Under a toy quadcopter's hull, 35 mm wide, a cover is needed for a 23 × 42.6 mm video board that gives off up to 2 W; it carries no flight load, and must stay within 21 mm of the hull's flat underside. Measured from the front of two hull bosses on the centreline, the second is 37.3 mm behind, both end 11.9 mm below the underside with pilots for 1.4 mm screws, and the 0.8 mm board lies against them with a hole at each. A step in the hull ends the space 42.3 mm back, a battery bay 25 mm wide and 7.3 mm deep comes through there, a tilting camera reaches to 18 mm ahead of the front boss at 10 mm down, and at the front a 1.1 mm camera lead enters 5 mm down and a bracket flange 23 mm wide and 1 mm thick lies against the hull; 300,000 a year.

With no load to carry, the cover should be light and let heat out. I mould it in polypropylene, which is lighter than ABS, with 0.8 mm walls. It is a tray 18.9 mm deep in front and 15.7 mm behind, parted flat at its rim.

Two 4.8 mm tubes rise from the floor to the board, in line with the hull's bosses. One screw through each clamps cover, board and hull together, so the board needs no screws of its own. The heads sink into 3 mm bores and bear on 1.2 mm of plastic.

Six slots, 29 mm long and 1.7 mm wide, lie under the middle of the board, with a row of short ones down each side. Two more on each side of the front wall let air in.

The end walls are notched from the rim for the bay, the flange and the lead. Open notches come off the core without slides, and the cover goes on after the camera.

The part in FreeCAD (millimetres):

```python
"""Belly cover, as it sits in the aircraft: the nose points to -y and z points up.

The hull's flat underside lies at z = 36.3, and the front boss at x = 0, y = -32.3.
"""

import math
import FreeCAD as App
import Part
from FreeCAD import Vector

FAR = 150                             # reach of cutting tools
WALL = 1.0
DRAFT = 1.0
SEAM = 0.2
BELLY_WALL = 0.8
CLEAR_D = 1.6
HEAD_BORE_D = 3.0
TUBE_D = 4.8
SEAT = 1.2
Z_DECK = 36.3
Y_BELLY = 10
BELLY_FRONT, BELLY_Z, BELLY_X, BELLY_CHAMFER = (-51.5, -44.5), (17.4, 20.6), (17.4, 16.1), 1.8
BILGE_POCKETS = (5.5, -0.5, -25)
BAY_X = 11.5
BAY_Z = 30
BELLY_SLOTS, BELLY_ROWS = (-13.5, 2.8, 6, 29), (-17, 8, 6, 6.5)   # y of the middle, pitch, count, length
BELLY_SLOT_W, BELLY_ROW_X, BELLY_VENTS = 1.7, 11, [(13.3, 21), (10.2, 21.5)]   # vents beside the camera: x, z
VIDEO_Z = 23.6
VIDEO_SCREWS = (-32.3, 5)


def tan(degrees):
    return math.tan(math.radians(degrees))


def inset(rect, by):
    """A rectangle (x0, x1, y0, y1) with each side moved inward."""
    x0, x1, y0, y1 = rect
    return (x0 + by, x1 - by, y0 + by, y1 - by)


def outline(rect, level, r=0):
    """The closed wire round a rectangle, at a height or on a sloping plane, with corners of radius r."""
    def lift(p):
        return Vector(p.x, p.y, level(p.y) if callable(level) else level)

    x0, x1, y0, y1 = rect
    points = [Vector(x0, y0, 0), Vector(x1, y0, 0), Vector(x1, y1, 0), Vector(x0, y1, 0)]
    if not r:
        return Part.makePolygon([lift(p) for p in [*points, points[0]]])
    corners = []
    for a, b, c in zip([points[-1], *points], points, [*points[1:], points[0]]):
        u, v = (a - b).normalize(), (c - b).normalize()
        corners.append([lift(b + step) for step in (u * r, (u + v) * (r * (1 - math.sqrt(0.5))), v * r)])
    edges = []
    for this, following in zip(corners, [*corners[1:], corners[0]]):
        edges.append(Part.Arc(*this).toShape())
        edges.append(Part.LineSegment(this[2], following[0]).toShape())
    return Part.Wire(edges)


def stack(*levels):
    """The ruled solid through levels of (rectangle, height, corner radius)."""
    return Part.makeLoft([outline(*level) for level in levels], True, True)


def rib(rect, root, tip, angle=DRAFT / 2 + 0.1):
    """A rib, or the steel of a pocket, whose outline is given at its tip."""
    return stack((rect, tip), (inset(rect, -abs(root - tip) * tan(angle)), root))


def post(x, y, root, tip, d, angle=0.8 * DRAFT):
    """A boss, or the pin of a hole, whose diameter is given at its tip."""
    length = abs(root - tip)
    return Part.makeCone(d / 2, d / 2 + length * tan(angle), length, Vector(x, y, tip), Vector(0, 0, math.copysign(1, root - tip)))


def slot(x, y, length, width, z, height):
    """An upright cutter with round ends, long in y."""
    r, half = width / 2, (length - width) / 2
    a, b = Vector(x + r, y - half, z), Vector(x + r, y + half, z)
    c, d = Vector(x - r, y + half, z), Vector(x - r, y - half, z)
    wire = Part.Wire([
        Part.LineSegment(a, b).toShape(),
        Part.Arc(b, Vector(x, y + half + r, z), c).toShape(),
        Part.LineSegment(c, d).toShape(),
        Part.Arc(d, Vector(x, y - half - r, z), a).toShape(),
    ])
    return Part.Face(wire).extrude(Vector(0, 0, height))


def paired(*shapes):
    """Left-hand features and their mirror images."""
    return [*shapes, *(s.mirror(Vector(0, 0, 0), Vector(1, 0, 0)) for s in shapes)]


def belly_plane(lift=0):
    """The height of the sloping belly as a function of y."""
    (y0, y1), (z0, z1) = (BELLY_FRONT[1], Y_BELLY), BELLY_Z
    return lambda y: z0 + lift + (z1 - z0) * (y - y0) / (y1 - y0)


def belly_skin(wall=0):
    rim = (-BELLY_X[0], BELLY_X[0], BELLY_FRONT[0], Y_BELLY - 0.15)
    foot = (-BELLY_X[1], BELLY_X[1], BELLY_FRONT[1], Y_BELLY - 0.5)
    return stack(
        (inset(foot, BELLY_CHAMFER + wall * 0.4), belly_plane(wall), 1),
        (inset(foot, wall), belly_plane(BELLY_CHAMFER + wall * 0.4), 1),
        (inset(rim, wall), Z_DECK + 1, 1))


def belly_windows():
    """In the front wall: two vents on each side of the camera, and the ways for its lead and its bracket. In the rear wall: the way for the battery bay."""
    y0, y1, bay = BELLY_FRONT[0] - 3, BELLY_FRONT[1] + 1, BAY_X + WALL + SEAM
    vents = paired(*(rib((x, x + BELLY_SLOT_W, y0, y1), 40, z) for x, z in BELLY_VENTS))
    return [
        *vents,
        rib((-1.5, 1.5, y0, y1), 40, 26),
        rib((-11.5, 11.5, y0, y1), 40, Z_DECK - 1.3),
        rib((-bay, bay, Y_BELLY - 2, 20), 40, BAY_Z - WALL - SEAM),
    ]


def bilge_pockets():
    top = belly_plane(BELLY_CHAMFER + 0.8)
    return paired(*(rib((BELLY_X[1] - 2.5, BELLY_X[0], y - 1.8, y + 1.8), 15, top(y)) for y in BILGE_POCKETS))


def belly_bores():
    return [post(0, y, 15, VIDEO_Z - SEAT, HEAD_BORE_D) for y in VIDEO_SCREWS]


def belly_slots():
    slots = []
    y, pitch, count, length = BELLY_SLOTS
    for i in range(count):
        slots.append(slot((i - (count - 1) / 2) * pitch, y, length, BELLY_SLOT_W, 15, 8))
    y, pitch, count, length = BELLY_ROWS
    for x in (-BELLY_ROW_X, BELLY_ROW_X):
        for i in range(count):
            slots.append(slot(x, y + (i - (count - 1) / 2) * pitch, length, BELLY_SLOT_W, 15, 8))
    return slots


def make_belly_cover():
    inside = belly_skin(WALL / 2)
    fittings = [post(0, y, 16, VIDEO_Z, TUBE_D).common(inside) for y in VIDEO_SCREWS]

    above = Part.makeBox(2 * FAR, 2 * FAR, FAR, Vector(-FAR, -FAR, Z_DECK))
    cover = belly_skin().cut([belly_skin(BELLY_WALL), above, *belly_windows()])
    cover = cover.fuse(fittings).removeSplitter()
    holes = [Part.makeCylinder(CLEAR_D / 2, 15, Vector(0, y, 15)) for y in VIDEO_SCREWS]
    cover = cover.cut([*belly_bores(), *holes])
    cover = cover.cut(belly_slots())
    cover = cover.cut(bilge_pockets())
    return cover.removeSplitter()


result = make_belly_cover()
Part.show(result)
```
